- The door of an air tank's inspection opening. It closes from inside, so pressure holds it shut: 100 kN working, 150 kN on test.
- Opening: oval, 406.4 x 304.8 mm, in a ring with a flat seat 19 mm wide. Datum: the ring's centre.
- The cover must pass in and out through that same opening, with its gasket on.
- Two bolts pull it outward with 20 kN each, 92 mm either side of centre on the long axis. Each is held by a block, 41 x 51 mm, welded to the cover's outside; a handle stands between them.
- The pressure wall should not be pierced.
- One fitter handles it: at most 20 kg with its fittings.
- 500 a year, in wet air.

Flat plate is the first thought, but 9.53 mm is too weak: a disc spanning 305 mm reaches 1.24 × 1.03 × 152.4² / 9.53² = 327 MPa, and about 490 MPa on test, past the yield of P355. So I press a raised middle into the plate, 50 mm high, hollow toward the pressure. It stiffens the cover, which then weighs about 12 kg. Its strength on test is still to be proved.

One draw forms it, with walls sloped at 60 degrees and inside bends of 20 mm, twice the thickness. The middle's root is drawn 7 mm inside the ring's bore, so the raised part enters the opening. Its top keeps a flat of about 300 x 199 mm for blocks and handle.

The rim overlaps the opening by 31.75 mm all round, covering the seat with 12.7 mm over. That makes 470 x 368 mm. Turned edgewise, the short width passes along the 406 mm axis with 38 mm to spare.

The model, in build123d:

```python
"""Manway cover. The sealing face is at z = 0."""

from math import atan2, degrees, hypot, radians, tan
from build123d import *

IN = 25.4
OVAL_A = 8 * IN
OVAL_B = 6 * IN
COVER_T, COVER_LAP = 9.53, 1.25 * IN
COVER_RISE, COVER_SLOPE, COVER_BEND, COVER_ROOT = 50, 60, 20, -7  # the raised middle


def two_arcs(a, b):
    """Large radius, small radius and the large arc's half angle of the oval that stands for an ellipse."""
    c = hypot(a, b)
    return c * (c + a - b) / (2 * b), c * (c - a + b) / (2 * a), degrees(atan2(b, a))


OVAL_R, OVAL_END_R, OVAL_ANGLE = two_arcs(OVAL_A, OVAL_B)


def oval(grow):
    """The manway's opening, grown all round."""
    with BuildSketch() as sketch:
        with BuildLine():
            for side, turn in ((1, 0), (-1, 180)):
                CenterArc((side * (OVAL_A - OVAL_END_R), 0), OVAL_END_R + grow, turn + OVAL_ANGLE - 90, 180 - 2 * OVAL_ANGLE)
                CenterArc((0, side * (OVAL_B - OVAL_R)), OVAL_R + grow, turn + 90 - OVAL_ANGLE, 2 * OVAL_ANGLE)
        make_face()
    return sketch.sketch


def cover_form(inset, lap):
    """What lies behind the cover's outer face or, one thickness in, its inner face."""
    with BuildPart() as form:
        with BuildSketch(Plane.XY.offset(-inset)):
            add(oval(lap))
        extrude(amount=-2 * COVER_T)
        with BuildSketch(Plane.XY.offset(-inset)):
            add(oval(COVER_ROOT - inset * tan(radians(COVER_SLOPE / 2))))
        extrude(amount=COVER_RISE, taper=90 - COVER_SLOPE)
        rim = form.faces().filter_by(Plane.XY).sort_by(Axis.Z)[1]
        fillet(rim.inner_wires()[0].edges(), COVER_BEND + inset)
        fillet(form.faces().sort_by(Axis.Z)[-1].edges(), COVER_BEND + COVER_T - inset)
    return form.part


with BuildPart() as cover:
    add(cover_form(0, COVER_LAP))
    add(cover_form(COVER_T, 2 * COVER_LAP), mode=Mode.SUBTRACT)

result = cover.part
```
